You're drawing the flat frame that carries everything on a small six-rotor FPV aircraft. Datum is its centre, nose toward -x.

Six motors sit on a 140 mm circle at 30, 90, 150, 210, 270 and 330°. Each has four M2 threads on a 9 mm circle, windings 2.9 mm above your top face, and a shaft end and 2.8 mm clip turning just above that face. Allow for 0.9 N of lift at each. A circuit stack uses a 16 x 16 mm M2 pattern. Roof posts with M2 ends stand at (-24.5, ±11.7) and (24.5, ±10.7). A battery holder hangs from M2 screws at (0, ±6.5), and the pack slides along your underside, so nothing may protrude there. Battery leads rise near x = 23 on the centre line; signal wires dip near x = -22. Bare solder joints lie close above. Dry outdoor use, 150 a year.

Everything mounts on one plane, so I rout one piece from 2.5 mm phenolic laminate, which also insulates the joints above it. Arms are 5 mm wide: 0.9 N at 43 mm on a modulus of 5.2 mm³ gives 7 MPa. Large blends spread each root into the 57.6 x 34 mm body, and 2.4 mm braces tie the motor pads on each side.

Bays 13.4 mm wide open the nose and tail: the battery leads rise through the rear one, and the front one gives the slack signal wires more room. Post and stack holes are countersunk below, so the pack slides past flush heads. The holder's holes are 3.2 mm, for press nuts. A 4 mm hole under each motor gives the turning clip clearance.

Two strap slots, 16 x 4.6 mm, leave necks only 1.9 mm wide beside the middle arm roots. Thrust twists those to about 12 MPa, which is fine in flight, but they're the first place to look after a crash. Nothing here is strapped, and the holder's 11 mm bar lies across the middle of both slots, so close them before the plate is cut: the necks then go too. Carbon laminate would suit the same outline where crashes matter more, but it conducts, so it needs an insulating film under the solder joints.

The part in FreeCAD (millimetres):

```python
"""Main plate."""

import math
import FreeCAD as App
import Part
from FreeCAD import Vector

M2_CLEAR = 2.2
FLAT_HEAD_D = 4.5
PRESS_NUT_HOLE = 3.2
SPAN = 140.0
ARM_R, ARM_SWEEP = SPAN / 2, 30
BRACE_ANGLES = (60, 120, 240, 300)
ARM_ANGLES = (210, 270, 330, 30, 90, 150)  # front, middle, rear on the left; rear, middle, front on the right
PLATE_T = 2.5
ARM_W, BRACE_W, PAD_R = 5.0, 2.4, 7.2
BODY_L, BODY_W = 57.6, 34.0
BAY_W, BAY_X, BAY_R = 13.4, 14.0, 4.0
SIDE_BLEND, ARM_BLEND, NOSE_BLEND, NOSE_R, PAD_BLEND, BRACE_BLEND = 10.0, 20.0, 6.0, 3.4, 12.0, 1.5
STRAP_SLOT_L, STRAP_SLOT_W, STRAP_SLOT_Y = 16.0, 4.6, 14.5
LIGHT_HOLE_D, LIGHT_HOLE_X, LIGHT_HOLE_Y = 4.5, 16.8, 12.0
LOOP_SCREWS = [(0, -6.5), (0, 6.5)]  # the battery loop's own two screws, in press nuts
SHAFT_RELIEF_D = 4.0  # room for the shaft clip
MOTOR_PCD = 9.0  # standard motor foot, 4 x M2 on 9
STACK_PITCH = 16.0  # standard 16 x 16 stack
POST_X, FRONT_POST_Y, REAR_POST_Y = 24.5, 11.7, 10.7
FRONT_POSTS = [(-POST_X, -FRONT_POST_Y), (-POST_X, FRONT_POST_Y)]
REAR_POSTS = [(POST_X, -REAR_POST_Y), (POST_X, REAR_POST_Y)]
POSTS = FRONT_POSTS + REAR_POSTS


def polar(radius, angle):
    return radius * math.cos(math.radians(angle)), radius * math.sin(math.radians(angle))


def turned(x, y, angle):
    return App.Rotation(Vector(0, 0, 1), angle).multVec(Vector(x, y, 0))


def on_pad(arm_angle, angle):
    """The point of a motor pad's rim in the direction of angle."""
    return Vector(*polar(ARM_R, arm_angle), 0) + Vector(*polar(PAD_R, angle), 0)


def prism(runs):
    """A plate-thick solid; each run is a corner or the three points of an arc, with straight lines between."""
    edges = []
    for run, following in zip(runs, runs[1:] + runs[:1]):
        if len(run) == 3:
            edges.append(Part.Arc(*run).toShape())
        edges.append(Part.makeLine(run[-1], following[0]))
    return Part.Face(Part.Wire(edges)).extrude(Vector(0, 0, PLATE_T))


def blend(solid, radius, *points):
    """Round the upright edges nearest to the points and to their mirror images across the centre line."""
    upright = [e for e in solid.Edges if e.BoundBox.ZLength > PLATE_T / 2]
    edges = []
    for x, y in points:
        for side in (1, -1):
            target = Vector(x, side * y, PLATE_T / 2)
            edges.append(min(upright, key=lambda e: e.CenterOfMass.distanceToPoint(target)))
    return solid.makeFillet(radius, edges)


def both_ends(x, y):
    return (x, y), (-x, y)


def square(pitch):
    return [(i * pitch / 2, j * pitch / 2) for i in (-1, 1) for j in (-1, 1)]


def holes(diameter, places):
    return [Part.makeCylinder(diameter / 2, PLATE_T + 2, Vector(x, y, -1)) for x, y in places]


MOTORS = [polar(ARM_R, angle) for angle in ARM_ANGLES]
MOTOR_SCREWS = [(x + dx, y + dy) for (x, y), angle in zip(MOTORS, ARM_ANGLES) for dx, dy in (polar(MOTOR_PCD / 2, angle + 45 + 90 * k) for k in range(4))]
LIGHT_HOLES = [(i * LIGHT_HOLE_X, j * LIGHT_HOLE_Y) for i in (-1, 1) for j in (-1, 1)]

slope, reach = math.tan(math.radians(ARM_SWEEP)), ARM_W / 2 / math.cos(math.radians(ARM_SWEEP))
arm_x = (BODY_W / 2 - reach) / slope
nose_y = BODY_L / 2 * slope - reach
neck = ARM_R - math.sqrt(PAD_R ** 2 - (ARM_W / 2) ** 2)
brace_r = ARM_R * math.cos(math.radians(ARM_SWEEP)) + PAD_R - BRACE_W / 2
inset = ARM_R / 2 - math.sqrt(PAD_R ** 2 - (PAD_R - BRACE_W) ** 2)

# A brace ties the three pads of each side; nose and tail stay open
half = [
    [Vector(BODY_L / 2, nose_y, 0)],
    [turned(neck, -ARM_W / 2, 30), on_pad(30, -30), on_pad(30, 60)],
    [on_pad(90, 60), on_pad(90, 90), on_pad(90, 120)],
    [on_pad(150, 120), on_pad(150, 210), turned(neck, ARM_W / 2, 150)],
    [Vector(-BODY_L / 2, nose_y, 0)],
]
plate = prism(half + [[p * -1 for p in run] for run in half])

# Windows between the arms, the body and the braces
window = [
    [Vector(ARM_W / 2, BODY_W / 2, 0)],
    [Vector(arm_x, BODY_W / 2, 0)],
    [turned(neck, ARM_W / 2, 30), on_pad(30, 150), turned(brace_r - BRACE_W / 2, -inset, 60)],
    [turned(brace_r - BRACE_W / 2, inset, 60), on_pad(90, 330), turned(neck, -ARM_W / 2, 90)],
]
for i in (-1, 1):
    for j in (-1, 1):
        plate = plate.cut(prism([[Vector(i * p.x, j * p.y, 0) for p in run] for run in window]))

for x in (BAY_X, -BAY_X - BODY_L):
    bay = Part.makeBox(BODY_L, BAY_W, PLATE_T, Vector(x, -BAY_W / 2, 0))
    bay = bay.makeFillet(BAY_R, [e for e in bay.Edges if e.BoundBox.ZLength > PLATE_T / 2])
    plate = plate.cut(bay)

plate = blend(plate, SIDE_BLEND, *both_ends(ARM_W / 2, BODY_W / 2))
plate = blend(plate, ARM_BLEND, *both_ends(arm_x, BODY_W / 2))
plate = blend(plate, NOSE_BLEND, *both_ends(BODY_L / 2, nose_y))
plate = blend(plate, NOSE_R, *both_ends(BODY_L / 2, BAY_W / 2))
necks = [turned(neck, way * ARM_W / 2, angle) for angle in ARM_ANGLES[:3] for way in (1, -1)]
plate = blend(plate, PAD_BLEND, *((p.x, p.y) for p in necks))
roots = [turned(brace_r - BRACE_W / 2, way * inset, angle) for angle in BRACE_ANGLES[:2] for way in (1, -1)]
plate = blend(plate, BRACE_BLEND, *((p.x, p.y) for p in roots))

slot_x, slot_r = (STRAP_SLOT_L - STRAP_SLOT_W) / 2, STRAP_SLOT_W / 2
for y in (STRAP_SLOT_Y, -STRAP_SLOT_Y):
    plate = plate.cut(prism([
        [Vector(slot_x, y - slot_r, 0), Vector(slot_x + slot_r, y, 0), Vector(slot_x, y + slot_r, 0)],
        [Vector(-slot_x, y + slot_r, 0), Vector(-slot_x - slot_r, y, 0), Vector(-slot_x, y - slot_r, 0)],
    ]))

plate = plate.cut(holes(PRESS_NUT_HOLE, LOOP_SCREWS))
plate = plate.cut(holes(LIGHT_HOLE_D, LIGHT_HOLES))
plate = plate.cut(holes(SHAFT_RELIEF_D, MOTORS))
plate = plate.cut(holes(M2_CLEAR, MOTOR_SCREWS))

# 90 degree countersinks, open at the underside
countersunk = POSTS + square(STACK_PITCH)
plate = plate.cut(holes(M2_CLEAR, countersunk))
plate = plate.cut([Part.makeCone(FLAT_HEAD_D / 2, 0, FLAT_HEAD_D / 2, Vector(x, y, 0)) for x, y in countersunk])

result = plate
Part.show(result)
```
